Four of these carry a flight controller on its deck, 50 g in all, above the power board of a quadcopter, and keep rotor shake at 82 Hz away from its sensors; less than half should get through. Each joins two plates 2 mm thick, whose facing sides are 9 mm apart and whose 6.5 mm holes lie in line, and it must go in and come out by hand without loose hardware. It works outdoors from -10 to 40 °C, and 4,000 are needed a year.

To pass on less than half at 82 Hz, the deck must ring below about 47 Hz. Four dampers of 0.8 N/mm under 50 g give about 40 Hz upright, and the softer sideways motion gives about 20 Hz. Both figures are estimates to be tested.

A solid rubber post would be too stiff, so the middle is a hollow bulge with a wall of only 0.8 mm, 7.6 mm across at its widest. It flexes where a straight wall would have to compress. Silicone of 30 Shore A stays soft in frost.

Each end is a button: a 6.5 mm neck fills the plate's hole between two 9 mm heads, each 1.5 mm thick. The outer head's rounded edge helps it through the hole when the rubber is stretched. The part is compression moulded round a pin. The pin's 6 mm belly leaves through the 4 mm bore because the rubber gives.

CAD program (FreeCAD, mm):

```python
"""Damper. Silicone of 30 Shore A: 0.8 N/mm upright and 0.2 sideways. On four, the deck with a 40 g controller rings at about
40 and 20 Hz, well under the rotors' 82 Hz in a hover."""

import FreeCAD as App
import Part
from FreeCAD import Vector

PLATE_T = 2
DECK_LIFT = 9
DAMPER_NECK_D, DAMPER_HEAD_D, DAMPER_HEAD_T, DAMPER_BORE = 6.5, 9, 1.5, 4
DAMPER_ROOM, DAMPER_BULGE_H, DAMPER_WALL = 6, 5, 0.8  # the thin bulge that gives


def bulged_rod(wall, length):
    """The damper's bore and room, grown by the wall."""
    rod, half = DAMPER_BORE / 2 + wall, DAMPER_BULGE_H / 2
    bulge = Part.Arc(Vector(rod, 0, -half), Vector(DAMPER_ROOM / 2 + wall, 0, 0), Vector(rod, 0, half)).toShape()
    sides = Part.makePolygon([
        Vector(rod, 0, half),
        Vector(rod, 0, length / 2),
        Vector(0, 0, length / 2),
        Vector(0, 0, -length / 2),
        Vector(rod, 0, -length / 2),
        Vector(rod, 0, -half),
    ])
    profile = Part.Face(Part.Wire([bulge] + sides.Edges))
    return profile.revolve(Vector(0, 0, 0), Vector(0, 0, 1), 360)


DAMPER_L = DECK_LIFT + 2 * (PLATE_T + DAMPER_HEAD_T)

stem, hollow = bulged_rod(DAMPER_WALL, DECK_LIFT), bulged_rod(0, DAMPER_L)
ends = []
for side in (1, -1):
    z = side * (DECK_LIFT + PLATE_T) / 2
    plate_base = Vector(0, 0, z - PLATE_T / 2)
    head = Part.makeCylinder(DAMPER_HEAD_D / 2, PLATE_T + 2 * DAMPER_HEAD_T, plate_base - Vector(0, 0, DAMPER_HEAD_T))
    head = head.makeFillet(0.8, [e for e in head.Edges if isinstance(e.Curve, Part.Circle)])
    head = head.cut(Part.makeCylinder(DAMPER_HEAD_D, PLATE_T, plate_base))
    neck = Part.makeCylinder(DAMPER_NECK_D / 2, PLATE_T, plate_base)
    ends += [head, neck]

damper = stem.multiFuse(ends).removeSplitter()
damper = damper.cut(hollow).removeSplitter()

result = damper
Part.show(result)
```
